Where a pump shaft leaves a dry housing, 5 m under water, we need an end cap. Datum: motor face on the shaft's axis, z outward.

The motor's boss is 13 mm across and 4.5 high; the shaft is 4 mm. A steel disc on the face ends at z 1.5 and must be held down at its edge. Two screw heads on it, 5.6 mm across at 12.5 mm radius, rise to z 3.9. The housing's neck ends at z 5: 42 mm bore, 47 mm outside, four screw bosses at 28 mm radius on the diagonals, for 2.9 mm thread-forming screws.

You carry a 4 x 12 x 6 shaft seal from z 6.5, and seal the bore with a 39 x 2 O-ring. The propeller starts at z 13.5. A guard of 42 mm bore sits on you and has to be centred; it shares the four screws. The shaft seal lasts only if it runs true. 100,000 a year.

Everything here is about one axis, so a single moulding sets it: ABS, parted in the flange, where the parting line touches neither sealing face.

An inner ring with a 13.16 mm bore slips over the motor's boss. It centres the cap on the motor itself, and so the seal on the shaft, whatever the neck's tolerance. The seal is pressed into an 11.8 mm seat in a nose that ends at z 12.9, 0.6 mm short of the propeller.

An outer ring reaches down to z 1.5 and traps the steel disc; the screw heads lie between the two rings. Its outside leaves the O-ring 1.56 mm in the bore, a squeeze of 22 %.

The flange is 2.5 mm thick, with four ears for the screws. Water presses on it with 0.05 x π x 21² = 69 N, inward, so the screws don't carry it. A low ring on the front, 41.8 mm across, centres the guard.

The part in FreeCAD (millimetres):

```python
"""Motor cap. Traps the steel disc (the bracket), centres itself on the motor's boss, and holds the shaft seal and the O-ring."""

import FreeCAD as App
import Part
from FreeCAD import Vector

WALL = 2.5
CLEAR_D = 3.3
BOSS_D = 7
MOTOR_BOSS_D = 13
SHAFT_D = 4
NECK_D = 47
NECK_BORE = 42
BRACKET_T = 1.5
CAP_Z, CAP_SCREW_R, CAP_RING_CORD = 5, 28, 2
SEAL_D, SEAL_W, SEAL_Z = 12, 6, 6.5
PROP_D = 40
SHROUD_D = PROP_D + 2
DIAGONALS = (45, 135, 225, 315)
ORIGIN, AXIS_Z = Vector(0, 0, 0), Vector(0, 0, 1)


def tab(r0, r1, width, z):
    """A radial ear with a round end about r1."""
    sides = Part.makePolygon([Vector(r1, width / 2, z), Vector(r0, width / 2, z),
                              Vector(r0, -width / 2, z), Vector(r1, -width / 2, z)])
    end = Part.Arc(Vector(r1, -width / 2, z), Vector(r1 + width / 2, 0, z), Vector(r1, width / 2, z)).toShape()
    return Part.Face(Part.Wire(sides.Edges + [end]))


def around(shape, angles):
    return [shape.rotated(ORIGIN, AXIS_Z, a) for a in angles]


def section(points):
    """A half section (r, z) to revolve about z."""
    corners = [Vector(r, 0, z) for r, z in points]
    return Part.Face(Part.makePolygon(corners + corners[:1]))


def rim(shape, r, z):
    """The circular edge of radius r about z, at height z."""
    return [e for e in shape.Edges if isinstance(e.Curve, Part.Circle)
            and abs(e.Curve.Radius - r) < 1e-3 and abs(e.Curve.Center.z - z) < 1e-3]


face, spigot, pilot, seal = CAP_Z + WALL, NECK_BORE / 2 - 0.78 * CAP_RING_CORD, MOTOR_BOSS_D / 2 + 0.08, SEAL_D / 2 - 0.1
nose, guide = SEAL_Z + SEAL_W + 0.4, SHROUD_D / 2 - 0.1
cap = section([(SHAFT_D / 2 + 0.6, CAP_Z), (pilot, CAP_Z), (pilot, BRACKET_T + 0.7), (pilot + 0.4, BRACKET_T + 0.3), (pilot + 2, BRACKET_T + 0.3),
               (pilot + 2.1, CAP_Z), (spigot - 2.4, CAP_Z), (spigot - 2.3, BRACKET_T), (spigot - 0.4, BRACKET_T), (spigot, BRACKET_T + 0.6),
               (spigot, CAP_Z), (NECK_D / 2, CAP_Z), (NECK_D / 2, face), (guide, face), (guide - 0.2, face + 1.2), (guide - 1.6, face + 1.2),
               (guide - 1.8, face), (seal + 2.6, face), (seal + 2.4, nose), (seal + 0.5, nose), (seal + 0.1, nose - 0.5),
               (seal, SEAL_Z + 2.7), (seal, SEAL_Z), (SHAFT_D / 2 + 0.6, SEAL_Z)]).revolve(ORIGIN, AXIS_Z, 360)
cap = cap.makeFillet(0.8, rim(cap, seal + 2.6, face))
cap = cap.makeFillet(0.6, rim(cap, seal + 2.4, nose))
# the seam of the revolved faces goes under an ear
cap = cap.rotated(ORIGIN, AXIS_Z, DIAGONALS[0])

ear = tab(NECK_D / 2 - 2, CAP_SCREW_R, BOSS_D, CAP_Z).extrude(Vector(0, 0, WALL))
cap = cap.multiFuse(around(ear, DIAGONALS)).removeSplitter()
screw_hole = Part.makeCylinder(CLEAR_D / 2, WALL + 2, Vector(CAP_SCREW_R, 0, CAP_Z - 1))
cap = cap.cut(around(screw_hole, DIAGONALS))

result = cap
Part.show(result)
```
